This crossbar joins the three hulls of a towed survey boat and takes the tow line. It rests on their decks. Measured from its middle, 1/4-20 screws come down into the hulls at 51, 284 and 386 mm to each side, under washers 15.9 mm across, and each clamps with 2 kN. At 348 mm on each side a 1/4-20 eye bolt with a 38 mm shank points forward, and one eye may take the whole 75 N pull, forward or upward. Two fore-and-aft members are welded to its rear face at 137 mm each side. The outer hulls' sides lie 405 mm out, and the bar should stay within them. Wet hands will grasp its ends. One goes into each of 150 boats a year.

Standard 25.4 × 12.7 mm aluminium tube with a 3.2 mm wall needs only sawing and drilling, and it welds. At 795 mm long it stays inside the hulls' sides and leaves the outermost washers fully supported.

The worst pull is 75 N straight up at one eye: 75 × 297 mm = 22 N m at the middle hull's screw. Across the 7.2 mm hole that gives 49 MPa. At the weld, which has lost some of its temper, it is about 25 MPa. The screws ask more of the wall than the pull does: a clamp of 2 kN bends it over the hollow to about 150 MPa. The tube is 6061-T6, which yields at 240 MPa, and no hull screw is near a weld.

The eye holes are 6.5 mm and run fore and aft at half the bar's height. The shanks pass through the hollow, and shoulder and nut seat evenly on flat walls; 25.4 mm of bar leaves enough shank for a nut. The open ends are chamfered 0.5 mm all round for the hands. There is one further hole 103 mm out on each side. The bar is anodised.

CAD program (FreeCAD, mm):

```python
"""Front bar."""

import FreeCAD as App
import Part
from FreeCAD import Vector

QUARTER_HOLE = 7.2
QUARTER_CLOSE = 6.5
OUTRIGGER_Y = 335
INSERT_Y = 51
BAR_W, BAR_H, BAR_R, BAR_WALL = 25.4, 12.7, 1, 3.2
LONG_BAR = 795
BAR_EDGE = 0.5  # the bar's ends lie open to the hand, and their outer edges are chamfered all round
SPARE_Y = 103
EYE_Y = 348
EYE_H = BAR_H / 2  # the eyes' shanks pass through the hollow, and shoulder and nut seat evenly on the flats
HULL_HOLES_Y = [y + side * INSERT_Y for y in (-OUTRIGGER_Y, 0, OUTRIGGER_Y) for side in (-1, 1)]
BAR_HOLES_Y = sorted([*HULL_HOLES_Y, -SPARE_Y, SPARE_Y])


def bar(length, holes=()):
    """A tube along y that lies on z = 0, with screw holes through its flats."""
    outer = Part.makeBox(BAR_W, length, BAR_H, Vector(-BAR_W / 2, -length / 2, 0))
    outer = outer.makeFillet(BAR_R, [e for e in outer.Edges if abs(e.CenterOfMass.y) < 0.01 and abs(e.Length - length) < 0.01])
    hollow = Part.makeBox(
        BAR_W - 2 * BAR_WALL, length + 2, BAR_H - 2 * BAR_WALL,
        Vector(-BAR_W / 2 + BAR_WALL, -length / 2 - 1, BAR_WALL),
    )
    part = outer.cut(hollow)
    for y in holes:
        part = part.cut(Part.makeCylinder(QUARTER_HOLE / 2, BAR_H + 2, Vector(0, y, -1)))
    return part


def long_bar(holes=()):
    blank = bar(LONG_BAR, holes)
    ends = [f for f in blank.Faces if abs(abs(f.CenterOfMass.y) - LONG_BAR / 2) < 0.01]
    return blank.makeChamfer(BAR_EDGE, [e for f in ends for e in f.OuterWire.Edges])


part = long_bar(BAR_HOLES_Y)
for side in (-1, 1):
    eye = Part.makeCylinder(QUARTER_CLOSE / 2, BAR_W + 2, Vector(-BAR_W / 2 - 1, side * EYE_Y, EYE_H), Vector(1, 0, 0))
    part = part.cut(eye)

result = part
Part.show(result)
```
